- Top board of a satellite teaching kit, on which classes mount sensor modules and solder their own circuits.
- Datum: midway between the front columns and between the column rows; x right, y rear.
- Fixed by M3 studs at (±40.0, -42.87), (-36.2, 42.87) and (37.47, 42.87). The standoffs measure 5.5 mm across corners.
- Modules have 0.64 mm square pins on a 2.54 mm raster, 6 mm long below the plastic bar that rests on the board.
- On the board below, terminal screws at x = 38.7 and y = -23, -19.5 and -16 must be turned from above with a 2 mm blade.
- A hand may press anywhere between the modules with 50 N. Parts below come within 4.4 mm of the underside: two bus sockets, at x = -32.6 to 33.9 and y = 34.0 to 44.1.
- Stack inside 100 x 100 mm; 200 a year.

Nobody knows what a class will build, so the board offers holes everywhere: a 2.54 mm grid of 33 by 35 places. The holes are 1.0 mm, since a module's pin is 0.91 mm across its corners.

Two kinds of place stay free of the grid. Holes within 4.8 mm of a column centre are left out, which keeps joints off the standoffs. Three 2.5 mm holes pass the screwdriver, and grid holes within 2.6 mm of them go, leaving at least 0.85 mm of board between edges.

It is an FR4 circuit board, 89 x 95 x 1.6 mm, etched, drilled, printed and routed. The grid weakens it: a full row leaves 56 mm of width. At 50 N in mid-span the bending stress averages about 45 MPa there, which is low for FR4. Local peaks, and the sag against the room below, need a test.

Over the bus sockets uncut pins would take all that room: those of a module seated flat reach 6 - 1.6 = 4.4 mm below the board, which is the whole gap. So pins in the four rear rows are cut to 1.5 mm below the board once soldered, and print along the rear edge of the underside tells the class to do it. That leaves 2.9 mm, and the sag must stay under it.

Outline and grid sit 0.7 mm to the right of the front columns' centre.

The part in build123d (millimetres):

```python
"""Payload board."""

import math
from build123d import *

BOARD_W, BOARD_D, BOARD_T, BOARD_CORNER = 89, 95, 1.6, 2
COLUMN_HOLE = 3.2
FRONT_SPAN, REAR_SPAN, ROW_SPAN, REAR_SHIFT = 80.01, 73.66, 85.73, 0.635
COLUMNS = [(-FRONT_SPAN / 2, -ROW_SPAN / 2), (FRONT_SPAN / 2, -ROW_SPAN / 2), (REAR_SHIFT - REAR_SPAN / 2, ROW_SPAN / 2), (REAR_SHIFT + REAR_SPAN / 2, ROW_SPAN / 2)]
PITCH = 2.54
PIN_HOLE = 1.0


def row(centre, count, angle=0, pitch=PITCH):
    """Evenly spaced places about a centre, along x or turned by angle."""
    steps = [(k - (count - 1) / 2) * pitch for k in range(count)]
    return [(centre[0] + s * math.cos(math.radians(angle)), centre[1] + s * math.sin(math.radians(angle))) for s in steps]


TERMINAL_AT, TERMINAL_POLES, TERMINAL_PITCH = (38.7, -19.5), 3, 3.5
TERMINAL_PINS = row(TERMINAL_AT, TERMINAL_POLES, 90, TERMINAL_PITCH)
PAYLOAD_SHIFT, GRID_HALF, GRID_CLEAR = 0.7, (16, 17), 4.8
DRIVER_HOLE, DRIVER_CLEAR = 2.5, 2.6  # over the terminal screws, for a 2 mm blade


def grid(i, j):
    return (PAYLOAD_SHIFT + i * PITCH, j * PITCH)


# Pins in the four rear rows are cut to 1.5 mm below the board, as the print on its underside says
GRID = [grid(i, j) for i in range(-GRID_HALF[0], GRID_HALF[0] + 1) for j in range(-GRID_HALF[1], GRID_HALF[1] + 1) if min(math.dist(grid(i, j), c)
    for c in COLUMNS) > GRID_CLEAR and min(math.dist(grid(i, j), t) for t in TERMINAL_PINS) > DRIVER_CLEAR]


def drilled(outline, holes, thickness=BOARD_T):
    """A bare board from its outline and its round holes, given as (diameter, places)."""
    circles = [Wire.make_circle(diameter / 2, Plane((*at, 0))) for diameter, places in holes for at in places]
    with BuildPart() as board:
        extrude(Face(outline.wire(), circles), amount=thickness, dir=(0, 0, 1), clean=False)
    return board.part


with BuildSketch() as outline:
    with Locations((PAYLOAD_SHIFT, 0)):
        RectangleRounded(BOARD_W, BOARD_D, BOARD_CORNER)

result = drilled(outline.sketch, [(COLUMN_HOLE, COLUMNS), (PIN_HOLE, GRID), (DRIVER_HOLE, TERMINAL_PINS)])
```
